We need the clear cover for a pipette's display. Measure heights from the handle's foot and depths forward from its axis. The display's face is 15 × 31 mm, at depth 12.6, centred at height 72.8.

In front of it the shell has an opening of 15.7 × 31.7. The shell's outer face is convex: 14.4 deep in the middle and 11.6 at 9.2 mm to either side. A fascia stands 1.7 proud of the shell all round, and the cover must finish flush with it.

The fascia's seat is centred at height 73. It is 20.6 wide at depth 13 and 36.2 long at depth 15.5, with 4.1 mm corners. It opens toward the front by 35° on each side and 12° at each end.

Spills must not reach the display. The front is wiped often, by people in gloves. Volume is 20,000 a year.

A display cover has to be clear, flush and tight, so this one is moulded in PC in a polished tool. The gate is on the lower edge, where it is cut flush.

The front continues the fascia's curve. The edge tapers with the seat, 35° at the sides and 12° at the ends, and leaves 0.1 mm of play all round. Since it is widest at the front, the window drops in from outside.

The back follows the shell at a distance of 0.1 mm, which is the room for adhesive. The rim is 1.6 mm thick and overlaps the shell by about 1.5 mm at the sides and 2 mm at the ends. Bonded all round, that strip closes the display's opening without a separate gasket. Inside the rim, over the opening, the window is 1.1 mm thick.

The model, in build123d:

```python
"""Window."""

import functools
import math
from build123d import *

FRONT, REAR = -1, 1
DRAFT = 0.7
TOP = 108
HANDLE = [  # height, half width, depth to the front, depth to the rear, fullness
    (0, 12.3, 12.3, 12.3, 0.56),
    (18, 13, 13.2, 14, 0.59),
    (36, 13.6, 14, 16, 0.61),
    (54, 14, 14.3, 17.5, 0.62),
    (72, 14.4, 14.4, 18.5, 0.62),
    (90, 14.6, 14.4, 22, 0.62),
    (TOP, 14.7, 14.4, 33, 0.62),
]
FASCIA_GAP = 0.1
FASCIA_OUT = 1.7
WINDOW_W, WINDOW_H, WINDOW_R, WINDOW_Z, WINDOW_T = 20.4, 36, 4, 73, 1.1
SIDE_BEVEL = 35
END_BEVEL = 12
LCD_W = 15
LCD_H = 31
LCD_Z = 72.8


def standing(x, z, tip, root, wide, high=None, draft=DRAFT):
    """A drafted boss along Y, or a rib if it has a height; the sizes hold at its tip."""
    more = 2 * abs(root - tip) * math.tan(math.radians(draft))
    with BuildPart() as part:
        with BuildSketch(Plane((x, root, z), (1, 0, 0), (0, tip - root, 0))):
            if high:
                Rectangle(wide + more, high + more)
            else:
                Circle((wide + more) / 2)
        extrude(amount=abs(tip - root), taper=draft)
    return part.part


@functools.cache
def hull(side, offset=0):
    """The handle's front or rear half as a solid, grown or shrunk by offset."""
    with BuildPart() as part:
        for k, (z, half, front, rear, full) in enumerate(HANDLE):
            below = HANDLE[max(k - 1, 0)]
            flare = math.hypot(1, 1.4 * (rear - below[3]) / HANDLE[1][0])
            a, b = half + offset, rear + offset * flare if side == REAR else -front - offset
            with BuildSketch(Plane.XY.offset(z)):
                with BuildLine():
                    edge = Bezier((a, -side / 2), (a - 0.02 * abs(b), full * b), (full * a, b), (0, b))
                    mirror(about=Plane.YZ)
                    Line(edge @ 0, (-a, -side / 2))
                make_face()
        loft()
        split(bisect_by=Plane.XZ, keep=Keep.TOP if side == FRONT else Keep.BOTTOM)
    return part.part


def display_opening():
    return standing(0, LCD_Z, -17, -9, LCD_W + 0.6, LCD_H + 0.6)


def window_outline(play=0):
    """The window's tapered edge, or its seat in the fascia."""
    with BuildPart() as part:
        for y in (10, 17):
            wider, longer = (y - 13) * math.tan(math.radians(SIDE_BEVEL)) + play, (y - 15.5) * math.tan(math.radians(END_BEVEL)) + play
            with BuildSketch(Plane.XZ.offset(y)):
                with Locations((0, WINDOW_Z)):
                    RectangleRounded(WINDOW_W + 2 * wider, WINDOW_H + 2 * longer, WINDOW_R + wider)
        loft(ruled=True)
    return part.part


with BuildPart() as window:
    add(hull(FRONT, FASCIA_OUT))
    add(window_outline(), mode=Mode.INTERSECT)
    add(hull(FRONT, FASCIA_GAP), mode=Mode.SUBTRACT)
    with BuildPart(mode=Mode.SUBTRACT):  # thinner over the display, inside the rim that is bonded
        add(hull(FRONT, FASCIA_OUT - WINDOW_T))
        add(display_opening(), mode=Mode.INTERSECT)

result = window.part
```
